- Holds 20 litres of crop spray in the middle of a drone, and lifts out by hand.
- Datum: midway between the frame's side beams, at their mid-height; y forward, z up. The beams rise 13° toward the front.
- Rests on four 8 mm balls of load cells at (±144, 9, 95) and (±144, −151, 30) mm, leaning back 13°. Welded-in cups of 18 mm diameter take them.
- Beams: inner faces at x = ±133, 50 mm high; bolt ends stand inward from them to x = ±124.
- Outlet: 20 mm, at (0, 23, −148), with a pump flange welded round it.
- Filler: a screw cap on a neck of 120 mm, centred at (0, −171, 232), leaning back 15°, shut in a quarter to half a turn.
- Room: x within ±185; y below 70; a roof up to z = 1 lies behind y = −226. Two things stand in this room. A flow meter, x within ±42, lies behind the sump; its sloping front runs from y = −176 at z = −55 to y = −190 at z = 3. The clips for the folded front arms take the front corners beyond x = ±176 and y = 56 at z = 100 to 133, and reach further in below that.
- 2 g landings when full; sun; 20,000 a year.

A closed vessel with a deep sump and a wide neck can't be moulded on a solid core. Blow moulding makes the body in one piece, with no glued or bolted seam to leak, and HDPE resists crop chemicals and knocks.

The body is wide above the beams, 356 mm, and narrows to a sump of about 238 mm that hangs between them. This puts much of the liquid low. The sump's floor falls 1.5° from both sides to the middle, where the outlet is, so little is left behind.

The load cells' front balls are higher than the rear ones, so the underside has a raised step over each front cell. The wall is 2.5 mm, and the main edges are rounded to 12 mm, because a blown wall thins in sharp corners.

Four thread starts with a 32 mm lead close the cap in a short turn. Each rib runs out at its ends, so the mould's halves can part. The outlet and the four cup holes are drilled afterwards.

The part in build123d (millimetres):

```python
"""Tank. The origin lies 154 mm below the brief's datum; the axes point the same way."""

import math
from collections import namedtuple
from build123d import *

DRAFT = 1.5
Z = Vector(0, 0, 1)
PITCH = {3: 0.5, 4: 0.7, 5: 0.8, 6: 1, 8: 1.25, 20: 2.5}
SLOPE, BEAM_Z = 13, 440
BEAM_X = 144
BEAM_H = 50
TANK_AT, TANK_WALL, TANK_R, TANK_BLEND, OUTLET_Y, OUTLET_D, SUMP_Z = (0, 0, 286), 2.5, 12, 2, 23, 20, 6
TANK_HALF, TANK_FLUTES, FLUTE_R, FLUTE_DEPTH = 178, (-158, -186), 14, 1.2
TANK_SKIN = [((0, 0, 366), 0, 88), ((0, -140, 362), -86, 63), ((0, -254, 303), -88, 16), ((70, -251.5, 303), -82, 16), ((0, -264, 234), -88, 0), ((70, -261.5, 234), -82, 0),
             ((0, -263, 196), -88, -37), ((TANK_HALF, 0, 0), 0, 0), ((TANK_HALF, 0, 330), 0, 48), ((176, -145, 330), -29, 46),
             ((0, 63, 0), 88, 0), ((0, 63, 344), 88, 48), ((TANK_HALF, 50, 0), 45, 0), ((174, -222, 190), -35, -38)]
SUMP_SKIN = [((0, 0, 270), 0, 90), ((0, 56, 0), 88, 0), ((119, 0, 154), 0, -2), ((115, 0, 50), 0, -28), ((0, -182, 164), -88, -12),
             ((0, -168, 100), -88, -52), ((0, 0, SUMP_Z), 0, -88.5)]
FILLER_AT = (0, -171, 386)
FILLER_LEAN = 15
FILLER_D = 120
NECK_LEAD, NECK_STARTS, NECK_THREAD_Z, NECK_THREAD_HALF = 32, 4, -6.3, 40
CELL_STATIONS = (30, -140)
CELL_H = 29
POST_H = 28
TANK_BOSS_H = 5
TANK_BOSS_D = 18


def at(frame, x=0, y=0, z=0):
    return (frame * Pos(x, y, z)).position


def way(frame, direction):
    return at(frame, *direction) - frame.position


def polar(r, angle):
    return r * math.cos(math.radians(angle)), r * math.sin(math.radians(angle))


def normal(azimuth, elevation):
    level, up = polar(1, elevation)
    return Vector(*polar(level, azimuth), up)


def seat(point, outward):
    """The place of a screw head or nut that bears at point."""
    return Plane(point, z_dir=outward).location


def each(frames, places):
    return [frame * place for frame in frames for place in places]


def within(frame, places):
    return [frame.inverse() * place for place in places]


SIDES = (1, -1)
FLIP = Rot(X=180)
BEAM = Pos(Z=BEAM_Z) * Rot(X=SLOPE)
TANK = Pos(TANK_AT)
FILLER = Pos(FILLER_AT) * Rot(X=FILLER_LEAN)
CELL_FEET = [BEAM * Pos(s * BEAM_X, station, BEAM_H / 2) for station in CELL_STATIONS for s in SIDES]
CELLS = [foot * Pos(Z=POST_H * (k < 2)) for k, foot in enumerate(CELL_FEET)]
CUT = Mode.SUBTRACT
Hole = namedtuple("Hole", "at along d depth kind", defaults=[""])  # kind: "tap" or "ream"


def outline(points, r=0):
    """A flat face through points (x, y), or (x, y, corner radius)."""
    clockwise = sum(a[0] * b[1] - a[1] * b[0] for a, b in zip(points, [*points[1:], points[0]])) < 0
    with BuildSketch(mode=Mode.PRIVATE) as sketch:
        Polygon(*[p[:2] for p in points[::-1 if clockwise else 1]], align=None)
        for p in points:
            if radius := p[2] if len(p) > 2 else r:
                fillet(sketch.vertices().sort_by_distance((*p[:2], 0))[0], radius)
    return sketch.face()


def spun(profile, place=Pos(), angle=360):
    return place * Solid.revolve(Plane.XZ * (profile if isinstance(profile, Face) else outline(profile)), angle, Axis.Z)


def cone(start, along, d, length, draft=0.0):
    plane, tip = Plane(start, z_dir=along), d / 2 - length * math.tan(math.radians(draft))
    return Solid.make_cone(d / 2, tip, length, plane) if draft else Solid.make_cylinder(d / 2, length, plane)


def under(seats, d, depth, kind="", gap=0.0):
    """The holes below screw seats, beginning gap under each."""
    return [Hole(at(s, z=-gap), way(s, -Z), d, depth, kind) for s in seats]


def drill(holes):
    """Drilled, reamed and tapped holes, each with the drill's point; a tap drill goes two pitches further."""
    tools = []
    for h in holes:
        r = h.d / 2
        core, deep = (r - PITCH[h.d] / 2, h.depth + 2 * PITCH[h.d]) if h.kind == "tap" else (r, h.depth)
        steps = [(r, h.depth), (core, h.depth)] if h.kind == "tap" else []
        tools.append(spun([(0, 0), (r, 0), *steps, (core, deep), (0, deep + 0.6 * core)], seat(h.at, h.along)))
    add(tools, mode=CUT)


def faceted(facets, r, inset=0.0, about=Plane.YZ):
    """A body bounded by facets and their mirror images, all edges rounded to r; inset moves its whole skin inward."""
    core = Solid.make_box(1600, 1600, 1600, Plane((-800, -800, -800)))
    for point, *angles in facets:
        point, out = Vector(point), normal(*angles) if len(angles) == 2 else angles[0]
        pairs = [(point, out)]
        if about and abs(out.dot(about.z_dir)) > 1e-6:
            pairs.append(tuple(v - about.z_dir * 2 * v.dot(about.z_dir) for v in (point, out)))
        for p, n in pairs:
            core = core.split(Plane(p - n * r, z_dir=n), Keep.BOTTOM)
    return core.offset_3d([], r - inset, kind=Kind.ARC).solid()


def tank_skin(inset=0.0):
    beam = TANK.inverse() * BEAM
    floor, down = BEAM_H / 2 + CELL_H + TANK_BOSS_H, way(beam, normal(0, DRAFT - 90))
    body = faceted([*TANK_SKIN, (at(beam, BEAM_X, 0, floor), down)], TANK_R, inset)
    step = faceted([(at(beam, BEAM_X, 0, floor + POST_H), -down), ((126, 0, 0), 180, 0), (at(beam, BEAM_X, 8, floor + POST_H), way(beam, normal(-93, 20))),
                    ((250, 0, 0), 0, 0), ((0, 150, 0), 90, 0), ((0, 0, 150), 0, -90)], 6, -inset, None)
    r = FILLER_D / 2 - inset
    neck = spun([(0, inset), (r, inset), (r, -24, 10), (r + 22, -70), (0, -70)], FILLER * Rot(Z=45))
    steps = [step, step.mirror(Plane.YZ)]
    stepped = body.cut(*steps)
    flutes = [cone((s * (TANK_HALF + FLUTE_R - FLUTE_DEPTH), y, 0), Z, 2 * (FLUTE_R + inset), 400) for s in SIDES for y in TANK_FLUTES]
    bodies = [stepped.fillet(5 - inset, new_edges(body, *steps, combined=stepped)).cut(*flutes), faceted(SUMP_SKIN, TANK_R, inset), neck]
    whole = bodies[0].fuse(*bodies[1:])
    return whole.fillet(TANK_BLEND + inset, new_edges(*bodies, combined=whole))


def tank_holes():
    return [Hole(Vector(0, OUTLET_Y, SUMP_Z - 1), Z, OUTLET_D + 0.5, 6), *under(within(TANK, each(CELLS, [Pos(Z=CELL_H + 1) * FLIP])), TANK_BOSS_D, 9)]


def thread_turn(section, start, end):
    """A piece of the neck's helix; the section is measured from the neck and from the thread's middle."""
    angles = [start + (end - start) * k / 8 for k in range(9)]
    return Solid.make_loft([Wire.make_polygon([(*polar(FILLER_D / 2 + r, a), NECK_THREAD_Z + NECK_LEAD * a / 360 + z) for r, z in section]) for a in angles])


def neck_threads():
    rib = thread_turn([(-0.5, -1.7), (2.2, -0.6), (2.2, 0.6), (-0.5, 1.7)], -NECK_THREAD_HALF - 3, NECK_THREAD_HALF + 3)
    for s in SIDES:  # the ends run out, so that the mould's halves draw
        rib = rib.split(Plane((*polar(FILLER_D / 2, s * NECK_THREAD_HALF), 0), z_dir=normal(s * (NECK_THREAD_HALF + 25), 0)), Keep.BOTTOM)
    return [FILLER * Rot(Z=360 / NECK_STARTS * k) * rib for k in range(NECK_STARTS)]


with BuildPart() as part:
    add(tank_skin())
    add(neck_threads())
    add(tank_skin(TANK_WALL), mode=CUT)
    drill(tank_holes())

result = part.part
```
